This piece mounts a stepper motor on its host machine and holds the front shaft bearing. Measure everything rearward from the mounting face.

- Host bracket: boss 22 mm +0/-0.05, 2 mm high; four M3 screws on a 31 mm square, reaching 4 mm in.
- Bearing: 16 × 5 mm, from 0 to 5 mm. It takes 48 N radially and up to 29 N forward. The 5 mm shaft passes out through the boss; the inner ring, 8.5 mm across, must turn free.
- Stator: 42 mm square, end face at 8.5 mm, bore 26 H6. The rotor starts at 10 mm.
- Windings: an octagonal ring, its flats toward the stator's sides and 13.7 to 19.1 mm from the axis, standing 4.4 mm forward of the stator. Wires along its middle stand 5.2 mm forward.
- Four M3 tie screws come from behind on the same 31 mm square. Their tips stop at 4.5 mm, and they must find their threads unaided.

The bearing must sit true to the stator bore, as the rotor's air gap is 0.05 mm. Make 500,000 a year.

Two fits matter here: the boss to the bracket, and the bearing to the stator bore. The body is die cast in aluminium A380 and painted. Both sides are then turned, which removes 0.4 mm of stock.

The stator face, the 25.99 mm spigot and the 16 mm bearing seat are cut in one chucking. The spigot is 0.9 mm long and stops 0.6 mm short of the rotor.

The bearing rests on a shoulder level with the mounting face, so the 2 mm boss backs it. The 9.5 mm hole clears the inner ring. The boss is turned to 21.98 mm, with a shallow groove in the face round it.

One M3 thread runs through at each corner and serves both screws: 4.5 mm for the bracket's and the rest for the tie screw's. Cast cones at the rear guide the tie screws in. An octagonal room, 5.5 mm deep with 3 degrees of draft, clears the windings.

The part in FreeCAD (millimetres):

```python
"""Front cap."""

import math
import FreeCAD as App
import Part
from FreeCAD import Vector

FRAME = 42
REAR_L, STATOR_L, FRONT_L = 9, 22.5, 8.5
BODY_L = REAR_L + STATOR_L + FRONT_L
HOLE_PITCH, THREAD, THREAD_PITCH, COUNTERSINK = 31, 3, 0.5, 3.6  # NEMA 17: four M3
BOSS_D, BOSS_H = 21.98, 2  # NEMA 17 pilot, 22 +0/-0.05
RELIEF_W, RELIEF_DEPTH = 1, 0.2  # groove round the pilot
RELIEF_FROM = BOSS_D / 2 + 0.1  # its cutter stays clear of the finished pilot
CHAMFER = 0.3
CAP_W, CAP_CORNER_D, CAP_BLEND = 42.3, 54, 2
DRAFT_OUT, DRAFT_IN = 1, 3  # die-casting draft
STOCK = 0.4  # cast onto the faces that are turned
ROOM_R, ROOM_DEPTH, ROOM_FILLET = 19.5, 5.5, 1  # octagonal room for the end turns
SPIGOT_D, SPIGOT_RELIEF, FUNNEL_D = 25.99, 0.2, 20  # centres the cap in the stator's bore
HUB_D, DRAFT_HUB = 26.6, 2  # the spigot as cast, clear of the windings
END_FLOAT, ROTOR_CLEAR = 0.3, 0.3  # together the gap between the spigot and the rotor
CAP_HOLE = 9.5
LEAD_IN_H, LEAD_IN_ANGLE = 1.2, 30  # cast cones that lead the tie screws into their threads
POLES = 8
SHOE_R = 14.3
STACK_L = 9
MAGNET_T = 1.5
ROTOR_L = 2 * STACK_L + MAGNET_T
BEARING_D = 16
BEARING_W = 5
ROTOR_Z = REAR_L + (STATOR_L - ROTOR_L) / 2
SPIGOT_H = ROTOR_Z - END_FLOAT - ROTOR_CLEAR - REAR_L
FRONT_BEARING_Z = BODY_L - BEARING_W
FRONT_SEAT = BODY_L - FRONT_BEARING_Z - BEARING_W
UP = Vector(0, 0, 1)


def screw_places():
    p = HOLE_PITCH / 2
    return [Vector(x, y, 0) for x in (-p, p) for y in (-p, p)]


def polar(r, angle, z):
    a = math.radians(angle)
    return Vector(r * math.cos(a), r * math.sin(a), z)


def joined(arcs):
    """A closed wire of arcs, with straight lines across the gaps between them."""
    edges = []
    for arc, following in zip(arcs, arcs[1:] + arcs[:1]):
        edges.append(arc)
        start, end = arc.Vertexes[-1].Point, following.Vertexes[0].Point
        if start.distanceToPoint(end) > 1e-6:
            edges.append(Part.makeLine(start, end))
    return Part.Wire(edges)


def revolved(points):
    """A solid of revolution about Z from (r, z) points."""
    corners = [Vector(r, 0, z) for r, z in points]
    return Part.Face(Part.makePolygon(corners + corners[:1])).revolve(Vector(0, 0, 0), UP, 360)


def frame_outline(width, corner_d, blend, z):
    reach = corner_d / 2 - blend
    angle = math.degrees(math.acos((width / 2 - blend) / reach))
    arcs = []
    for turn in (0, 90, 180, 270):
        a, b = turn + angle, turn + 90 - angle
        arcs += [Part.makeCircle(blend, polar(reach, a, z), UP, turn, a),
                 Part.makeCircle(corner_d / 2, Vector(0, 0, z), UP, a, b),
                 Part.makeCircle(blend, polar(reach, b, z), UP, b, turn + 90)]
    return joined(arcs)


def octagon(outer, corner_r, z):
    """An octagon with rounded corners, by the distance of its sides from the axis."""
    step = 360 / POLES
    reach = (outer - corner_r) / math.cos(math.radians(step / 2))
    return joined([Part.makeCircle(corner_r, polar(reach, (i + 0.5) * step, z), UP, i * step, (i + 1) * step)
                   for i in range(POLES)])


def cap_casting(length, seat, face_stock):
    """The casting before its boss, centre hole and lead-ins.

    Once turned, its mounting face is on z = 0, its stator face at length and its bearing floor at seat.
    """
    parting, floor, top = length + STOCK, length - ROOM_DEPTH, length + SPIGOT_H + STOCK
    slope = math.tan(math.radians(DRAFT_IN))
    hub_r, seat_r, funnel_r = HUB_D / 2, BEARING_D / 2 - STOCK, FUNNEL_D / 2 - STOCK / 2
    mouth = top - (funnel_r - seat_r)

    inset = (parting + face_stock) * math.tan(math.radians(DRAFT_OUT))
    cap = Part.makeLoft([
        frame_outline(CAP_W - 2 * inset, CAP_CORNER_D - 2 * inset, CAP_BLEND - inset, -face_stock),
        frame_outline(CAP_W, CAP_CORNER_D, CAP_BLEND, parting)], True, True)

    inset = (parting - floor) * slope
    room = Part.makeLoft([
        octagon(ROOM_R - inset, 1.5 * ROOM_FILLET - inset, floor),
        octagon(ROOM_R, 1.5 * ROOM_FILLET, parting)], True, True)
    hub = Part.makeCone(hub_r + (top - floor) * math.tan(math.radians(DRAFT_HUB)), hub_r, top - floor,
                        Vector(0, 0, floor))
    cap = cap.cut(room).fuse(hub)
    cap = cap.makeFillet(ROOM_FILLET, [e for e in cap.Edges if abs(e.CenterOfMass.z - floor) < 0.01])

    bottom = seat + STOCK
    core = Part.makeCone(seat_r - (mouth - bottom) * slope, seat_r, mouth - bottom, Vector(0, 0, bottom))
    core = core.makeFillet(2 * STOCK, [e for e in core.Edges if abs(e.CenterOfMass.z - bottom) < 0.01])
    funnel = Part.makeCone(seat_r, funnel_r, top - mouth, Vector(0, 0, mouth))
    return cap.cut(core).cut(funnel)


def centre_hole(outside, seat):
    """A cap's centre hole as cast, with its chamfer at z = outside."""
    r, chamfer_h, pin_h = CAP_HOLE / 2 + CHAMFER, CHAMFER + STOCK / 2, seat - outside + STOCK
    pin_r = r - chamfer_h
    chamfer = Part.makeCone(r, pin_r, chamfer_h, Vector(0, 0, outside))
    pin = Part.makeCone(pin_r, pin_r - pin_h * math.tan(math.radians(DRAFT_IN)), pin_h,
                        Vector(0, 0, outside + chamfer_h))
    return chamfer.fuse(pin)


def lead_ins():
    r = (THREAD - THREAD_PITCH) / 2
    z = FRONT_L + STOCK - LEAD_IN_H
    return [Part.makeCone(r, r + LEAD_IN_H * math.tan(math.radians(LEAD_IN_ANGLE)), LEAD_IN_H, p + Vector(0, 0, z))
            for p in screw_places()]


def front_casting():
    r, h = BOSS_D / 2 + STOCK, BOSS_H - STOCK
    boss = Part.makeCone(r, r - h * math.tan(math.radians(DRAFT_IN)), h, Vector(0, 0, -STOCK), Vector(0, 0, -1))
    cap = cap_casting(FRONT_L, FRONT_SEAT, STOCK).fuse(boss)
    return cap.cut([centre_hole(-BOSS_H, FRONT_SEAT)] + lead_ins())


def spigot_profile(length):
    """(r, z) of the stator face and the spigot, from the rim inward."""
    r, top = SPIGOT_D / 2, length + SPIGOT_H
    return [(FRAME, length), (SHOE_R, length), (SHOE_R, length - SPIGOT_RELIEF), (r, length - SPIGOT_RELIEF),
            (r, top - CHAMFER / 2), (r - CHAMFER / 2, top)]


def seat_profile(length, seat):
    """(r, z) of the funnel, the bearing's seat and its shoulder."""
    top = length + SPIGOT_H
    return [(FUNNEL_D / 2, top), (BEARING_D / 2, top - (FUNNEL_D - BEARING_D) / 2),
            (BEARING_D / 2, seat), (CAP_HOLE / 2, seat)]


def turned_away(length, seat):
    """What the lathe takes from a cap's inner side and from its centre hole."""
    return revolved(spigot_profile(length) + seat_profile(length, seat)
                    + [(CAP_HOLE / 2, -length), (0, -length), (0, 2 * length), (FRAME, 2 * length)])


r = BOSS_D / 2
cap = front_casting().cut(turned_away(FRONT_L, FRONT_SEAT))

# mounting face, pilot and groove
cap = cap.cut(revolved([
    (FRAME, 0), (RELIEF_FROM + RELIEF_W, 0), (RELIEF_FROM + RELIEF_W, RELIEF_DEPTH),
    (RELIEF_FROM, RELIEF_DEPTH), (RELIEF_FROM, 0), (r, 0),
    (r, CHAMFER / 2 - BOSS_H), (r - CHAMFER / 2, -BOSS_H), (FRAME, -BOSS_H)]))

for p in screw_places():
    cap = cap.cut(Part.makeCylinder(THREAD / 2, 2 * FRONT_L, p))
    cap = cap.cut(Part.makeCone(COUNTERSINK / 2, THREAD / 2, (COUNTERSINK - THREAD) / 2, p))

result = cap
Part.show(result)
```
